- Closes the root of a prosthetic thumb, so that the gears there do not pinch or collect dirt.
- Datum: the thumb's swing axis, along y; thumb toward −x, palm side toward −z.
- It sits on a metal neck, z = −7 to 7, that ends at x = −24 in a face turned by 12°. There the neck is 11.5 mm wide; it widens to 17.4 mm near x = −8.
- The thumb's hinge piece is screwed to that face. Its back is 17.4 × 16.4 mm, with the longer side leaning 15.5° from z.
- The gears lie round the swing axis, with a radius of 5.5 mm, and are open on the palm side.
- The drive's housing does not swing. Its underside is at z = 0.8 from about x = 8 on.
- It swings 90° with the neck, and is fitted before the hinge piece.
- No fasteners; replaceable. 200 a year.

The boot must slip over a neck that widens, stay on without fasteners and look continuous with the thumb. Silicone does this. It is pressed over a side core of the neck's shape and stretched off it.

The cavity is 0.7 mm smaller than the neck in width and height, about 6% of the 11.5 mm width, so the boot grips by its own tension. The wider root of the neck and the hinge piece keep it from sliding either way.

At the thumb's end the outside is 17.6 × 16.8 mm, so it meets the back of the hinge piece almost flush. Toward the palm it flares to 22 × 27.5 mm and hides the gap round the root.

A tongue, 20 mm wide and about 2 mm thick, reaches under the gears on the palm side as far as the swing axis. It moves with the neck, but the gears go on 5.5 mm beyond that axis, so with the thumb swung out the tongue alone would leave their far half open to skin and dirt. It therefore goes on to x = 6 as a lip 0.6 mm thick. The lip meets the drive's housing after about 60° of swing and folds outward under it, away from the gears. The housing is 11.6 mm wide and the lip 11 mm, so all of it folds and none stands up beside the housing. At 90° the tongue's end is still 1 mm below the housing, which leaves room for the folded lip.

The part in CadQuery (millimetres):

```python
"""Thumb boot, drawn from the thumb's own hinge, which lies at (-32, -2, 0) from the brief's swing axis.

Here x runs out along the thumb (the brief's -x, turned by 12 degrees), y to the back of the hand (its z, leaning by 15.5 degrees) and z roughly along its y.
"""

import math
import cadquery as cq

CHEEK_OUT = 8.7
BACK_OUT = -9
HEEL_R = 4.5
THUMB_HINGE, THUMB_YAW, THUMB_ROLL = (-32, -2, 0), 12, 15.5  # the thumb's own hinge, from the swing axis, and the turn and lean of its hinge piece
THUMB_FORK_R = 8.2
NECK_W, NECK_H, NECK_ROOT = 11.5, 14, -8
NECK_WAIST, NECK_WAIST_R = -12, 5  # the flank toward the fingers stays slim so far, and leaves the boot a wall over its edges
BOOT_ROWS = [(-24, -10, 12, -15.5, 12, 3.5, 0), (-19, -10, 11, -11.5, 10.8, 3.5, 0), (-15, -9.6, 10, -9.6, 9.6, 4, 0), (-12, -9, 9, -8.9, 8.9, 5, 0), (-8.3, -8.8, 8.8, -8.4, 8.4, 8, 0)]
BOOT_STRETCH, TONGUE_W, TONGUE = 0.7, 20, [(-11, -8.4, 1.2), (-1, -8.6, 0.8)]  # the tongue lies under the gears as far as the swing axis; its x and z are the brief's
LIP_W, LIP = 11, [(-2, -8.6, 0.3), (5.7, -8.6, 0.3)]  # carries the tongue on past the gears; narrower than the drive's housing, under which it folds


def belt(wheels, width):
    """A strap, width across the brief's y, with the outline that a belt takes round two circles (x, z, r)."""
    (x0, z0, r0), (x1, z1, r1) = wheels
    way = math.atan2(z1 - z0, x1 - x0)
    lean = math.acos((r0 - r1) / math.hypot(x1 - x0, z1 - z0))

    def rim(x, z, r, angle):
        return (x + r * math.cos(angle), z + r * math.sin(angle))

    return (
        cq.Workplane("XZ", origin=(0, width / 2, 0))
        .moveTo(*rim(x0, z0, r0, way - lean))
        .lineTo(*rim(x1, z1, r1, way - lean))
        .threePointArc(rim(x1, z1, r1, way), rim(x1, z1, r1, way + lean))
        .lineTo(*rim(x0, z0, r0, way + lean))
        .threePointArc(rim(x0, z0, r0, way + math.pi), rim(x0, z0, r0, way - lean))
        .close()
        .extrude(width)
    )


def section(x, y0, y1, z0, z1, n, mid, count):
    """The outline across X at x: y0 to y1 wide at height mid, z0 to z1 high; n is 2 for an ellipse and 6 for nearly a square."""
    y, half, edges = (y0 + y1) / 2, (y1 - y0) / 2, []
    for high in (z1 - mid, z0 - mid):
        turns = [k * math.pi / 800 for k in range(801)]
        fine = [cq.Vector(x, y + half * math.copysign(abs(math.cos(t)) ** (2 / n), math.cos(t)), mid + high * round(math.sin(t), 12) ** (2 / n)) for t in turns]
        run = [0]
        for a, b in zip(fine, fine[1:]):
            run.append(run[-1] + (b - a).Length)
        points, i = [], 0
        for k in range(1, count):
            s = run[-1] * k / count
            while run[i + 1] <= s:
                i += 1
            points.append(fine[i] + (fine[i + 1] - fine[i]) * ((s - run[i]) / (run[i + 1] - run[i])))
        ways = [cq.Vector(0, 0, math.copysign(run[-1] / count, way * high)) for way in (1, -1)]
        edges.append(cq.Edge.makeSpline([fine[0], *points, fine[-1]], tangents=ways, parameters=list(range(count + 1)), scale=False))
    return cq.Wire.assembleEdges(edges)


def even(rows, count):
    """Rows at even steps, on curves that pass through the given ones and never overshoot them."""
    steps = [math.hypot(b[0] - a[0], max(abs(v - u) for u, v in zip(a[1:5], b[1:5]))) for a, b in zip(rows, rows[1:])]
    rates = [[(v - u) / h for u, v in zip(a, b)] for a, b, h in zip(rows, rows[1:], steps)]
    slopes = [rates[0], *([2 * p * q / (p + q) if p * q > 0 else 0 for p, q in zip(a, b)] for a, b in zip(rates, rates[1:])), rates[-1]]
    out = []
    for i in range(count):
        s, k = i * sum(steps) / (count - 1), 0
        while k < len(steps) - 1 and s > steps[k]:
            s, k = s - steps[k], k + 1
        t, h = s / steps[k], steps[k]
        out.append([(1 + 2 * t) * (1 - t) ** 2 * a + t * (1 - t) ** 2 * h * p + t * t * (3 - 2 * t) * b + t * t * (t - 1) * h * q for a, b, p, q in zip(rows[k], rows[k + 1], slopes[k], slopes[k + 1])])
    return out


def body(rows, count, stations):
    """A smooth solid along X through rows."""
    return cq.Solid.makeLoft([section(*r, count) for r in even(rows, stations)])


ON_PLATFORM = cq.Location(THUMB_HINGE, (0, 0, 1), 180 + THUMB_YAW) * cq.Location((0, 0, 0), (1, 0, 0), 90 - THUMB_ROLL)
NECK_END = (ON_PLATFORM * cq.Location((-THUMB_FORK_R, 0, 0))).toTuple()[0]  # on the face that the thumb's hinge piece is screwed to
NECK_Z = (THUMB_HINGE[2] - NECK_H / 2, THUMB_HINGE[2] + NECK_H / 2)


def boot_form():
    boot = cq.Workplane(obj=body(BOOT_ROWS, count=20, stations=12))
    for wheels, width in ((TONGUE, TONGUE_W), (LIP, LIP_W)):
        boot = boot.union(cq.Workplane(obj=belt(wheels, width).val().moved(ON_PLATFORM.inverse)))
    return boot


def boot_room():
    half = CHEEK_OUT - BOOT_STRETCH / 2
    reach, yaw = (NECK_W - BOOT_STRETCH) / 2, math.radians(THUMB_YAW)
    ends = [(NECK_END[0] - side * reach * math.sin(yaw), NECK_END[1] + side * reach * math.cos(yaw)) for side in (1, -1)]
    waist = (NECK_WAIST, ends[-1][1])
    room = (
        cq.Workplane("XY")
        .workplane(offset=NECK_Z[0] + BOOT_STRETCH / 2)
        .polyline([*ends, waist, (NECK_ROOT, -half), (HEEL_R + 1, -half), (HEEL_R + 1, half), (BACK_OUT, half)])
        .close()
        .extrude(NECK_H - BOOT_STRETCH)
        .edges(cq.selectors.NearestToPointSelector((*waist, sum(NECK_Z) / 2)))
        .fillet(NECK_WAIST_R)
    )
    return cq.Workplane(obj=room.val().moved(ON_PLATFORM.inverse))


result = boot_form().cut(boot_room())
```
